This housing joins a robot's lower arm to the reducer of its roll joint and encloses the gears. Origin: roll axis at the arm's top face, z up, mm.

1. Arm: close its opening, x −122 to 74, y −198 to 70. M12 from above at (−132, −208), (±45, −212), (86, −168), (−136, −112), (−136, 86); from below at radius 132, at −10, 10, 80 and 100°. A 10 mm dowel at (−136, −160), a 10 mm diamond pin at (128, 40).
2. Reducer: seat z 72, pilot 230, 12 deep, with a 3 mm O-ring round it at z 66; eight M12 on 274, from 22.5°.
3. Wheel: 202 across, z 34 to 52. Pinion: 58 across at (0, −126), its screw ending at z 61.
4. Motor below the pinion: face z 0, pilot 110 × 5, four M8 on 145 at 45°.
5. A 55 tube turns through the middle, with a 72 × 8 lip seal.
6. Tilting 1,900 N m, torque 3,600 N m peak. Greased, watertight. 150 a year.
7. Zeroing gauge: a 6 mm reamed hole, 8 deep, from y −183 inward at x 0, z 50.

Ductile iron takes the M12 threads and the shocks of a stopping arm. Sand casting suits 150 a year, and the shape opens upward and downward, so it is milled from above and below. The grease ports and the zeroing hole are drilled from three more sides.

A 22 mm floor closes the arm and holds the lip seal and the motor's pilot. On it stands a drum 299 mm across round a gear room of about 216 mm. The thick ring between them holds the reducer's eight screws; at peak torque each carries 3,600 / (8 × 0.137) = 3.3 kN sideways.

The pinion lies under the reducer's screw circle. The screws start at 22.5°, so none falls on its axis. A bulge with two shoulders covers the pinion and takes the screws on either side. Its 64 mm bore clears the teeth by 3 mm and ends 3 mm above the screw, under a 7 mm roof.

The drum covers the four places at radius 132, so those are threaded from below. Two M6 grease ports face each other across the gear room.

The part in CadQuery (millimetres):

```python
"""J7 housing. Levels run from the axis at the arm's lower end: the arm's top face, z 0 in the brief, is z 428 here."""

import math
import cadquery as cq

PITCH = {8: 1.25, 12: 1.75}
CLEARANCE = {8: 9, 12: 13.5}  # ISO 273 medium


def polar(radius, angle, centre=(0, 0)):
    return centre[0] + radius * math.cos(math.radians(angle)), centre[1] + radius * math.sin(math.radians(angle))


def ring(diameter, count, first=0, centre=(0, 0)):
    return [polar(diameter / 2, first + 360 * k / count, centre) for k in range(count)]


def seat(at, d, mouth, floor, fit=True, gland=False):
    """A machined bore from its mouth to its floor. A fit has a lead-in chamfer; a gland is a step at the mouth for an O-ring."""
    r, lead = d / 2, math.copysign(LEAD_IN, floor - mouth)
    step, profile = mouth, [(0, mouth)]
    if gland:
        rim = r + GROOVE_WIDTH * MOTOR_CORD
        step += math.copysign(SQUEEZED * MOTOR_CORD, lead)
        profile += [(rim, mouth), (rim, step)]
    profile += [(r + LEAD_IN, step), (r, step + lead)] if fit else [(r, step)]
    profile += [(r, floor), (0, floor)]
    return cq.Workplane("XZ", origin=(*at, 0)).polyline(profile).close().revolve(360, (0, 0, 0), (0, 1, 0))


class Screws:
    """A set of screws: their heads bear at one level, and the tapped piece begins at another."""

    def __init__(self, places, m, length, head, face):
        self.places = places
        self.m = m
        self.length = length
        self.head = head
        self.face = face

    @property
    def thread_end(self):
        way = 1 if self.face > self.head else -1
        return self.head + way * (self.length + math.ceil(1.5 * PITCH[self.m]))


CENTRE = (0, 0)
SQUEEZED = 0.8
GROOVE_WIDTH, MOTOR_CORD = 1.3, 1.5  # in cords; of the O-rings under the motors' flanges
PRESS = 0.02
LEAD_IN = 0.5
TOOLING_HOLE = 8.5
TOOLING_RECESS = 6
MOTOR_FLANGE, MOTOR_PILOT, MOTOR_CIRCLE, MOTOR_SCREW = 12, 110, 145, 8
GEAR_MODULE, J7_GEAR_TEETH, J7_PINION_TEETH = 2, 99, 27
J7_MOTOR_ANGLE = -90
J7_MOTOR_AT = polar(GEAR_MODULE * (J7_GEAR_TEETH + J7_PINION_TEETH) / 2, J7_MOTOR_ANGLE)
J7_SEAT = 500
J7_PILOT = 230
J7_CASE_SCREWS = Screws(ring(274, 8, 22.5), 12, 50, 526, J7_SEAT)
DOWEL = (10, 24)
SEAL_55 = (55, 72, 8)
J7_SEAL_LEVEL = 442
ARM_FRONT = -150
ARM_REAR = 100
ARM_TOP = 428
ARM_FLANGE_LEVEL = 398
J7_MOTOR_SCREWS = Screws(ring(MOTOR_CIRCLE, 4, 45, J7_MOTOR_AT), MOTOR_SCREW, 25, ARM_TOP - MOTOR_FLANGE, ARM_TOP)
J7_PLATE = [(ARM_FRONT, -226), (-50, -226), (-25, -252), (25, -252), (50, -226), (ARM_REAR, -226), (ARM_REAR, 100),
            (0, 146), (ARM_FRONT, 146)]
J7_PLATE_TOP, J7_DRUM_D, J7_GEAR_ROOM = 450, 299, 212
J7_PINION_BULGE = [(0, -126, 58), (52, -110, 30), (-52, -110, 30)]
J7_HOUSING_SCREWS = Screws([(-132, -208), (-45, -212), (45, -212), (86, -168), (-136, -112), (-136, 86)], 12, 40, J7_PLATE_TOP - 1, ARM_TOP)
J7_FLANGE_SCREWS = Screws([polar(132, a) for a in (-10, 10, 80, 100)], 12, 50, ARM_FLANGE_LEVEL, ARM_TOP)
J7_DOWELS_AT = [(-136, -160), (128, 40)]
J7_HOUSING_SEATS = [seat(CENTRE, J7_PILOT, J7_SEAT, 486), seat(CENTRE, SEAL_55[1], J7_PLATE_TOP, J7_SEAL_LEVEL),
                    seat(CENTRE, 60, J7_SEAL_LEVEL, ARM_TOP, fit=False),
                    seat(J7_MOTOR_AT, MOTOR_PILOT, ARM_TOP, ARM_TOP + 6, gland=True), seat(J7_MOTOR_AT, 64, ARM_TOP + 6, 492, fit=False)]
GREASE_LEVEL = 472
GREASE_PORTS = [(-148.6, -100), (148.6, 100)]  # inlet and drain: mouth and end
ZERO_HOLE = (6, 8)
J7_HOUSING_TOOLING = [(-128, 124), (0, -237)]  # both overhang the sealed joint, and drain


def chain(circles, level):
    """Circles joined by their tangents."""
    normals = [math.degrees(math.atan2(b[1] - a[1], b[0] - a[0]) - math.acos((a[2] - b[2]) / math.dist(a[:2], b[:2])))
               for a, b in zip(circles, circles[1:] + circles[:1])]
    profile = cq.Workplane("XY", origin=(0, 0, level))
    for k, (u, v, r) in enumerate(circles):
        sweep = (normals[k] - normals[k - 1]) % 360
        start, middle, end = (polar(r, normals[k - 1] + sweep * share, (u, v)) for share in (0, 0.5, 1))
        profile = profile.lineTo(*start) if k else profile.moveTo(*start)
        profile = profile.threePointArc(middle, end)
    return profile.close()


def frustum(d, start, end, draft, at=CENTRE):
    """A disc extruded between two levels, with draft toward the end."""
    height = abs(end - start)
    top = d / 2 - height * math.tan(math.radians(draft))
    return cq.Workplane(obj=cq.Solid.makeCone(d / 2, top, height, cq.Vector(*at, start), cq.Vector(0, 0, end - start)))


def drill(places, d, start, end):
    """Upright holes from one level to another; threads are plain at their major diameter."""
    return cq.Workplane("XY", origin=(0, 0, start)).pushPoints(places).circle(d / 2).extrude(end - start)


# Casting
plate_outline = (
    cq.Sketch()
    .polygon(J7_PLATE + J7_PLATE[:1])
    .vertices(cq.selectors.BoxSelector((-51, -227, -1), (51, 147, 1)))
    .fillet(5)
    .reset()
    .vertices("<Y")
    .fillet(12)
    .reset()
    .vertices("<X")
    .fillet(20)
    .reset()
    .vertices(">X")
    .fillet(20)
    .reset()
)
plate = (
    cq.Workplane("XY", origin=(0, 0, ARM_TOP))
    .placeSketch(plate_outline)
    .extrude(J7_PLATE_TOP - ARM_TOP, taper=2)
    .faces(">Z")
    .edges()
    .fillet(3)
)
bulge = (
    chain(J7_PINION_BULGE, ARM_TOP + 10)
    .extrude(J7_SEAT - 1 - (ARM_TOP + 10), taper=2)
    .faces(">Z")
    .edges()
    .fillet(6)
)
# The seam between the bulge and the plate's top is blended
housing = (
    plate.union(bulge)
    .edges(cq.selectors.BoxSelector((-90, -190, J7_PLATE_TOP - 0.1), (90, -70, J7_PLATE_TOP + 0.1)))
    .fillet(5)
)
housing = housing.union(frustum(J7_DRUM_D, ARM_TOP, J7_SEAT, 1.2))
housing = housing.cut(frustum(J7_GEAR_ROOM + 4, J7_SEAT, J7_PLATE_TOP, 2).faces("<Z").edges().fillet(4))
for at in J7_HOUSING_TOOLING:
    housing = housing.cut(frustum(18, ARM_TOP, ARM_TOP + TOOLING_RECESS, 5, at))

# Machined seats
for tool in J7_HOUSING_SEATS:
    housing = housing.cut(tool)

# Screws, dowels and tooling holes
housing = housing.cut(drill(J7_HOUSING_SCREWS.places, CLEARANCE[J7_HOUSING_SCREWS.m], J7_HOUSING_SCREWS.head, ARM_TOP))
housing = housing.cut(drill(J7_HOUSING_SCREWS.places, 22, J7_PLATE_TOP, J7_HOUSING_SCREWS.head))
for screws in (J7_FLANGE_SCREWS, J7_CASE_SCREWS, J7_MOTOR_SCREWS):
    housing = housing.cut(drill(screws.places, screws.m, screws.face, screws.thread_end))
housing = housing.cut(drill(J7_DOWELS_AT, DOWEL[0] + PRESS, ARM_TOP, ARM_TOP + DOWEL[1] / 2 + 1))
housing = housing.cut(drill(J7_HOUSING_TOOLING, TOOLING_HOLE, J7_PLATE_TOP, ARM_TOP))

# Grease ports, tapped at their mouths
for mouth, end in GREASE_PORTS:
    port = cq.Workplane("YZ", origin=(mouth, 0, GREASE_LEVEL))
    housing = housing.cut(port.circle(4.5 / 2).extrude(end - mouth))
    housing = housing.cut(port.circle(6 / 2).extrude(math.copysign(8, end - mouth)))

# Zero hole in the front of the bulge
housing = housing.cut(cq.Workplane("XZ", origin=(0, -183, 478)).circle(ZERO_HOLE[0] / 2).extrude(-ZERO_HOLE[1]))

result = housing
```
